Behind the instrument's focus wheel, a hollow brass shaft runs in two bearings. This part is the front one, and it doubles as half of a brake that keeps the focus where the user left it.

The shaft is 11.95 mm in diameter where it runs in its bearings, with its axis 17 mm above the deck. Behind this part it has a 16 mm shoulder, which a spring presses forward against the part with 15 N. The wheel's hub ends 14 mm in front of the shoulder's face and must stay free. The deck has M4 clearance holes 13 mm to each side of the axis, 6 mm in front of the shoulder's face.

A hand may lean on the wheel with 20 N, 59 mm ahead of this bearing's middle; the other bearing is 53 mm behind it. The shaft turns half a turn now and then, without oil near the optics. One per instrument, 100 a year.

Bearing and brake face can be one piece: a block with a 12 mm bore, whose rear face takes the shoulder. The face is square to the bore, so the shoulder rubs on its whole ring, from 6 to 8 mm radius. With 15 N at 7 mm mean radius this face brakes with 105 N mm times the friction.

At 12 mm thick, the block leaves 2 mm to the wheel's hub. A hand on the wheel loads the bore with 20 x (53 + 59) / 53 = 42 N, or 0.3 MPa over 12 x 12 mm.

The block is 40 mm wide and 34 high, with its upper corners chamfered. Two M4 threads come up from below, 12 mm deep, with 5 mm of metal between each and the bore. The spring tips the block forward with 15 x 17 = 255 N mm, which the screws hold with 21 N each.

I mill and ream it from 6061. Since it runs dry against brass, it is hard anodised. A coat 0.05 mm thick grows inward by half of that on each side and closes the bore by 0.05 mm, which is all the play the shaft has. So I ream to 12.05 mm, for 12 mm when coated.

The part in build123d (millimetres):

```python
"""Shaft block."""

from build123d import *

WHEEL_Z = 157
DECK_Z = 140
COLUMN_T = 12
BLOCK_HALF = 20
SHAFT_H = WHEEL_Z - DECK_Z
FRONT_BLOCK_SCREWS = (-13, 13)
SHAFT_D = 12
PITCH = {3: 0.5, 4: 0.7, 5: 0.8, 6: 1}
CORE = {3: 2.5, 4: 3.3, 5: 4.2, 6: 5}
LONG_TAP = 12
FLIP = Rot(180, 0, 0)
TO_NEG_Y = Rot(90, 0, 0)


def span(x, y, z):
    """A box between pairs of limits."""
    return Solid.make_box(x[1] - x[0], y[1] - y[0], z[1] - z[0], Plane((x[0], y[0], z[0])))


def tapped(size, depth):
    """A blind tapped hole along -z, drilled three pitches deeper."""
    return Solid.make_cylinder(size / 2, depth, Plane(FLIP)).fuse(Solid.make_cylinder(CORE[size] / 2, depth + 3 * PITCH[size], Plane(FLIP)))


def cut(tool, places):
    """Takes the tool out of the part that is being built, at each place."""
    add([place * tool for place in places], mode=Mode.SUBTRACT)


def shaft_support(right, top, screws):
    """The origin is on the focus shaft's axis, in the rear face; y is up."""
    with BuildPart() as block:
        add(span((-BLOCK_HALF, right), (-SHAFT_H, top), (-COLUMN_T, 0)))
        chamfer(block.edges().filter_by(Axis.Z).group_by(Axis.Y)[-1], 5)
        Hole(SHAFT_D / 2)
        cut(tapped(4, LONG_TAP), [Pos(x, -SHAFT_H, -COLUMN_T / 2) * TO_NEG_Y for x in screws])
    return block.part


FRONT_BLOCK_SIZE = (BLOCK_HALF, SHAFT_H, FRONT_BLOCK_SCREWS)

result = shaft_support(*FRONT_BLOCK_SIZE)
```
